A robot's wrist is bent by a motor through a toothed belt and a hollow reducer. This pulley sits on the reducer's fast shaft.

- Belt: HTD 5M, 9 mm wide. The motor's pulley has 26 teeth, and the two must turn at the same speed. Its only flange guides the belt's edge away from the reducer.
- Shaft end: a flange 34 mm across with six M3 threads on a 27.5 mm circle, and a 19 mm bore.
- A cable sleeve, 17 mm across, which turns only with the wrist, stands in that bore and passes on through the pulley.
- A guard lies 13.5 mm beyond the shaft's end face. The reducer's body is 6 mm behind that face.
- Torque 0.7 N m at most, 4800 rpm, reversing constantly.
- Yearly need: 150.

Equal speed means 26 teeth here too. 0.7 N m at a pitch radius of 20.7 mm is only 34 N in the belt, so strength is no issue; room and low inertia are. Aluminium 6061 is light, and the blank is turned, with the grooves and holes milled.

The pulley ends 12 mm beyond the shaft's face, 1.5 mm short of the guard. M3 heads on top would stand 3 mm proud and strike it, so they are sunk 4 mm. That leaves about 1.2 mm of wall between a head's pocket and the nearest groove bottom.

A recess of 34.06 mm, reaching 2 mm back over the shaft's flange, centres it. The pulley's single flange is on the reducer's side, the edge that the motor's pulley leaves free. The 20 mm bore clears the cable sleeve by 1.5 mm all round.

CAD program (FreeCAD, mm):

```python
"""J5 driven pulley."""

import math
import FreeCAD as App
import Part
from FreeCAD import Vector


def polar(radius, angle, about=(0, 0)):
    return about[0] + radius * math.cos(math.radians(angle)), about[1] + radius * math.sin(math.radians(angle))


def ring(circle, count, start=0):
    return [polar(circle / 2, start + 360 * k / count) for k in range(count)]


CLEAR = {3: 3.4, 4: 4.5, 5: 5.5, 6: 6.6, 8: 9, 10: 11, 12: 13.5, 16: 17.5}  # ISO 273 medium
HEAD = {3: 5.5, 4: 7, 5: 8.5, 6: 10, 8: 13, 10: 16, 12: 18, 16: 24}  # ISO 4762
PILOT_PLAY = 0.06  # on the diameter of every spigot
J5_REDUCER = {"bore": 19, "in_d": 34, "in_circle": 27.5, "in_m": 3}
J5_BELT = {"pitch": 5, "width": 9, "driven": 26, "hub": 1}
TOOTH = {5: {"land": 0.57, "groove": 3.5, "sunk": 0.5}}  # HTD 5M
J5_PULLEY_SINK = 4  # its screw heads lie under its face


def sink(z, d, depth, points):
    """Cylinders that go down from the height z."""
    return [Part.makeCylinder(d / 2, depth, Vector(x, y, z - depth)) for x, y in points]


def input_screws(unit):
    return ring(unit["in_circle"], 6)


def pulley_radius(belt, teeth):
    return teeth * belt["pitch"] / math.tau - TOOTH[belt["pitch"]]["land"]


def pulley_grooves(belt, teeth):
    """Middles of the round grooves; one of them lies on -x."""
    return ring(2 * (pulley_radius(belt, teeth) - TOOTH[belt["pitch"]]["sunk"]), teeth, 180)


def pulley_blank(belt, unit):
    """Blank of a driven pulley: it seats on the reducer's input at z = 0, and its flange guides the edge of the belt that the motor's pulley leaves free."""
    bore, pilot = unit["bore"] / 2 + 0.5, (unit["in_d"] + PILOT_PLAY) / 2
    radius, hub = pulley_radius(belt, belt["driven"]), belt["hub"]
    flange = radius + 3
    blank = Part.makeCylinder(flange, hub + 2, Vector(0, 0, -2))
    blank = blank.fuse(Part.makeCylinder(radius, belt["width"] + 2, Vector(0, 0, hub)))
    blank = blank.cut(Part.makeCylinder(bore, hub + belt["width"] + 4, Vector(0, 0, -2)))
    blank = blank.cut(Part.makeCylinder(pilot, 2, Vector(0, 0, -2)))
    blank = blank.cut(Part.makeCone(pilot + 0.4, pilot, 0.4, Vector(0, 0, -2)))
    return blank.removeSplitter()


belt = J5_BELT
unit = J5_REDUCER
sunk = J5_PULLEY_SINK

pulley = pulley_blank(belt, unit)
top = belt["hub"] + belt["width"] + 2
pulley = pulley.cut(sink(top, TOOTH[belt["pitch"]]["groove"], belt["width"] + 2, pulley_grooves(belt, belt["driven"])))
pulley = pulley.cut(sink(top, CLEAR[unit["in_m"]], top, input_screws(unit)))
pulley = pulley.cut(sink(top, HEAD[unit["in_m"]] + 0.4, sunk, input_screws(unit)))

result = pulley.removeSplitter()
Part.show(result)
```
